- The left and right fingers of a robot claw that keeps its jaws parallel.
- Datum: the front pivot; x points to the fingertip, y away from the claw's centreline.
- The rear pivot is at x = −18.5, y = 8.7 mm. Both pivots are 4.00 mm sleeves that must sit fast in the finger.
- Links pass above and below the front pivot, 6 mm apart, with a 0.5 mm washer on each side of the finger. A crank passes above the rear pivot, on another such washer.
- With the claw fully shut the front pivot is 4.8 mm from the centreline, and the other finger mirrors it.
- A rubber pad, 10 × 5 × 2 mm, is glued on, centred about 28 mm ahead of the front pivot. Fully shut, each pad is squeezed by 1 mm.
- Load at the pad: 12 N on a 45 mm block, 58 N if the drive stalls.
- 4,000 a year.

The links leave 6 − 2 × 0.5 = 5 mm, so the finger is laser-cut from 5 mm 5052-H32 plate. A flat piece with no top or bottom serves both sides: the right finger is the left one turned over.

The sleeves' seats are drilled and reamed to 3.97 mm for a press fit, and masked when the finger is anodised. The rear eye has a 4.2 mm radius, and the inner edge passes the front pivot at the same distance. With that pivot 4.8 mm off the centreline, the shut fingers stay 1.2 mm apart there.

The pad's seat lies 4.8 + 1 − 2 = 3.8 mm inward of the pivot, which gives the 1 mm squeeze. It is 11.5 mm long for the 10 mm pad, and the tip ends 33.5 mm ahead of the pivot.

Behind the pad the finger narrows to 5.6 mm. At stall the bending there is 58 × 21.8/(5 × 5.6²/6) = 48 MPa, a quarter of the plate's yield.

The part in CadQuery (millimetres):

```python
"""Finger. About its guide-link pivot; the pads are squeezed together when the links point straight ahead."""

from math import atan2, cos, degrees, radians, sin, tan
import cadquery as cq

MODULE = 1.5
TEETH = 18
GEAR_X, GEAR_Y = 28.5, MODULE * TEETH / 2
LINK_X = 47
LINK_Y = 4.8
FINGER_T, FINGER_W, FINGER_TIP, FINGER_PAD, FINGER_WAIST, FINGER_BACK = 5, 8.4, 33.5, 11.5, 2, 3.6
PAD_T = 2
PAD_SQUEEZE = 1
FINGER_FACE = LINK_Y + PAD_SQUEEZE - PAD_T
FINGER_HEEL = (GEAR_X - LINK_X, GEAR_Y - LINK_Y)
SLEEVE_D = 4
SLEEVE_FIT = 0.03
SLEEVE_SEAT = SLEEVE_D - SLEEVE_FIT


def polar(r, angle):
    return r * cos(radians(angle)), r * sin(radians(angle))


pad, step, r = FINGER_TIP - FINGER_PAD, FINGER_FACE - FINGER_WAIST, FINGER_W / 2
lean = degrees(atan2(FINGER_HEEL[1], -FINGER_HEEL[0]))
outer, rear, inner = ((FINGER_HEEL[0] + x, FINGER_HEEL[1] + y) for x, y in (polar(r, a - lean) for a in (90, 180, 270)))
outer_knee, inner_knee = ((end[0] + (end[1] - y) / tan(radians(lean)), y) for end, y in ((outer, FINGER_BACK), (inner, -r)))
corners = [inner_knee, (2, -r), (6, -FINGER_WAIST), (pad - step, -FINGER_WAIST), (pad, -FINGER_FACE), (FINGER_TIP, -FINGER_FACE),
           (FINGER_TIP, FINGER_BACK), outer_knee]

profile = cq.Workplane("XY").moveTo(*inner)
for corner in corners:
    profile = profile.lineTo(*corner)
finger = profile.lineTo(*outer).threePointArc(rear, inner).close().extrude(FINGER_T)

for (x, y), radius in zip(corners, [4, 4, 4, 2, 1.5, 0.7, 6, 15]):
    finger = finger.edges(cq.selectors.NearestToPointSelector((x, y, FINGER_T / 2))).fillet(radius)

finger = finger.cut(
    cq.Workplane("XY").pushPoints([(0, 0), FINGER_HEEL]).circle(SLEEVE_SEAT / 2).extrude(FINGER_T)
)

result = finger
```
